We need the hidden plate that goes on the wall first and carries a 1.3 kg wall lamp. Measure from its centre, with angles anticlockwise from the right as seen from the room.

- The lamp's round cover drops over it: 124.6 mm clear inside, held by four M3 countersunk rim screws, 7 mm off the wall, at 47, 133, 210 and 330 degrees.
- Fixing is by 4 mm screws into plaster, or two 8-32 screws into a wall box at 70 or 89 mm centres, heads 8 by 3 mm. Box ears stand upright, level or at 45 degrees, up to 10 degrees out; the lamp must hang plumb.
- Box wires come through the middle.
- A block 19.05 mm wide, 0.5 mm off the wall, fills the space from 40.5 mm below centre downward. A cord grip above it reaches up to 28.5 mm below centre, 1.9 mm off the wall.

The arms bring up to 10 N m about the upright axis. Dry rooms, 3,000 a year.

The rim screws need threads that face outward, close inside the cover. I laser-cut a 115 mm disc from 1.52 mm S355 and bend up four ears to 61.7 mm radius, 0.6 mm inside the cover at their middles and 0.3 mm at their corners. The sheet holds only three turns of M3, so each ear gets a 4.2 mm hole for a clinch nut. Its edge is only 1.1 mm from the bend, which would pull it out of round: laser-cut it at 3 mm and open it to 4.2 mm once the ear is up. The screws on the two sides are at least 84 mm apart, so 10 N m puts at most 120 N on a side.

Arc slots of 20 degrees, 4.5 mm wide, take up crooked boxes. The upright pair stands 12 mm above centre: its lower screw head then ends 1.5 mm above the cord grip. The price is a lamp that hangs 12 mm low, and no upright pair at 89 mm.

A notch clears the block by 0.5 mm. The middle stays closed, on two small webs, until a box needs it knocked out. That leaves two sharp stubs and a raw edge against the mains wires, so a nylon snap-in bushing for a 22 mm hole comes with the plate. Its head is at most 2 mm thick, because the lamp's own leads pass close in front. The fitting sheet has the stubs filed flush, as the bushing won't seat over them, and the bushing pushed in from the room side before the wires. Zinc plating is enough on a hidden piece.

The part in FreeCAD (millimetres):

```python
"""Mounting plate."""

import math

import FreeCAD as App
import Part
from FreeCAD import Vector

RIM_SCREW_OFF = 7
RIM_SCREWS = (133, 210, 47, 330)  # the two on the right mirror those on the left
MOUNT_D, MOUNT_T, KNOCK_OUT, KNOCK_SLIT, KNOCK_SWEEP, NOTCH_PLAY = 115, 1.52, 22, 2, 160, 0.5
BOX_NEAR, BOX_FAR, SCREW_HOLE, ARC_STEP, ARC_SWEEP = 70, 89, 4.5, 45, 20
UPRIGHT_AT = 12  # the upright pair stands so far above the middle, where its lower screw's head clears the cord grip
EAR_OUT = 61.7
EAR_W = 12
EAR_H = 11.5
EAR_R = 2.3
CLINCH_HOLE = 4.2
COVER_BLOCK_W = 19.05
COVER_BLOCK_L = 15
COVER_BLOCK_AT = 55.5

ORIGIN = Vector(0, 0, 0)
Z_AXIS = Vector(0, 0, 1)


def arc_slots(circle, sweep, width, angles):
    inner, outer = (circle - width) / 2, (circle + width) / 2
    c, s = math.cos(math.radians(sweep / 2)), math.sin(math.radians(sweep / 2))
    tip_x = (circle * c - width * s) / 2
    tip_y = (circle * s + width * c) / 2
    inner_start, inner_end = Vector(inner * c, -inner * s, 0), Vector(inner * c, inner * s, 0)
    outer_start, outer_end = Vector(outer * c, -outer * s, 0), Vector(outer * c, outer * s, 0)
    outline = Part.Wire([
        Part.Arc(inner_start, Vector(inner, 0, 0), inner_end).toShape(),
        Part.Arc(inner_end, Vector(tip_x, tip_y, 0), outer_end).toShape(),
        Part.Arc(outer_end, Vector(outer, 0, 0), outer_start).toShape(),
        Part.Arc(outer_start, Vector(tip_x, -tip_y, 0), inner_start).toShape(),
    ])
    slot = Part.Face(outline).extrude(Vector(0, 0, MOUNT_T))
    return [slot.rotated(ORIGIN, Z_AXIS, a) for a in angles]


def mount_outline(reach):
    """The mounting plate's flat, with its four ears out to a radius. The middle is knocked out only for a wall box's wires, then filed and bushed."""
    turn = [a for a in range(0, 360, ARC_STEP) if a % 180 != 90]
    # the disc's seam is turned into the notch
    flat = Part.makeCylinder(MOUNT_D / 2, MOUNT_T).rotated(ORIGIN, Z_AXIS, -90)
    tab = Part.makeBox(reach, EAR_W, MOUNT_T, Vector(0, -EAR_W / 2, 0))
    flat = flat.multiFuse([tab.rotated(ORIGIN, Z_AXIS, a) for a in RIM_SCREWS])
    notch_w = COVER_BLOCK_W + 2 * NOTCH_PLAY
    notch = Part.makeBox(
        notch_w,
        MOUNT_D,
        MOUNT_T,
        Vector(-notch_w / 2, COVER_BLOCK_L + NOTCH_PLAY - COVER_BLOCK_AT - MOUNT_D, 0),
    )
    upright = arc_slots(BOX_NEAR, ARC_SWEEP, SCREW_HOLE, (90, 270))
    return flat.cut(
        [notch]
        + arc_slots(BOX_NEAR, ARC_SWEEP, SCREW_HOLE, turn)
        + arc_slots(BOX_FAR, ARC_SWEEP, SCREW_HOLE, turn)
        + [slot.translated(Vector(0, UPRIGHT_AT, 0)) for slot in upright]
        + arc_slots(KNOCK_OUT - KNOCK_SLIT, KNOCK_SWEEP, KNOCK_SLIT, (0, 180))
    )


def ear_point(x, z):
    return Vector(x, -EAR_W / 2, z)


root = EAR_OUT - MOUNT_T - EAR_R
bend_z = MOUNT_T + EAR_R
outer_mid = (EAR_R + MOUNT_T) * math.sqrt(0.5)
inner_mid = EAR_R * math.sqrt(0.5)
outer_bend = Part.Arc(
    ear_point(root, 0),
    ear_point(root + outer_mid, bend_z - outer_mid),
    ear_point(EAR_OUT, bend_z),
).toShape()
upright_end = Part.makePolygon([
    ear_point(EAR_OUT, bend_z),
    ear_point(EAR_OUT, EAR_H),
    ear_point(EAR_OUT - MOUNT_T, EAR_H),
    ear_point(EAR_OUT - MOUNT_T, bend_z),
])
inner_bend = Part.Arc(
    ear_point(EAR_OUT - MOUNT_T, bend_z),
    ear_point(root + inner_mid, bend_z - inner_mid),
    ear_point(root, MOUNT_T),
).toShape()
flat_end = Part.makePolygon([
    ear_point(root, MOUNT_T),
    ear_point(root - 1, MOUNT_T),
    ear_point(root - 1, 0),
    ear_point(root, 0),
])
profile = Part.Wire([outer_bend] + upright_end.Edges + [inner_bend] + flat_end.Edges)
ear = Part.Face(profile).extrude(Vector(0, EAR_W, 0))
ear = ear.cut(
    Part.makeCylinder(CLINCH_HOLE / 2, MOUNT_T, Vector(EAR_OUT, 0, RIM_SCREW_OFF), Vector(-1, 0, 0))
)

plate = mount_outline(root)
plate = plate.multiFuse([ear.rotated(ORIGIN, Z_AXIS, a) for a in RIM_SCREWS])

result = plate.removeSplitter()
Part.show(result)
```
